A hand knob on the side of a cabinet turns an 8 mm stainless shaft, a quarter turn at a time, a few dozen times a day. The shaft passes through a painted steel rail, 12 thick, with a reamed hole of 12. It needs a bearing there, without regular oiling.

Just inside the rail, a detent disc is fixed on the shaft. A sprung ball in the rail clicks into it, and this works only if the disc's face can't come nearer than 1 to the rail.

Take a careless 50 N sideways on the knob, 50 outside the bearing; the shaft's next support is 265 further in. 25 a year.

One piece can do both jobs: bearing and stop for the disc. I turn a plain sleeve in CuSn12 bronze, which runs on stainless at hand speed without regular oil. Outside and bore are cut in one chucking, so they are concentric.

The outside is 12.03, a light press fit in the 12 hole. The bore is 8.1, loose enough for a shaft that is also held elsewhere.

It is 13 long. Pressed in flush with the rail's outer face, it stands out 1 on the inside, and the disc can come no closer than that end face.

The knob's 50 N becomes 50 × 315 / 265 = 59 N at the bush. Over 8 x 13 mm that is 0.6 MPa, which is very little for bronze.

The model, in CadQuery:

```python
"""Index bush."""

import cadquery as cq

SHAFT_D = 8
INDEX_RAIL_T = 12
DETENT_GAP = 1
outside = 12.03
bore = SHAFT_D + 0.1
length = INDEX_RAIL_T + DETENT_GAP

result = cq.Workplane("XY").circle(outside / 2).circle(bore / 2).extrude(length)
```
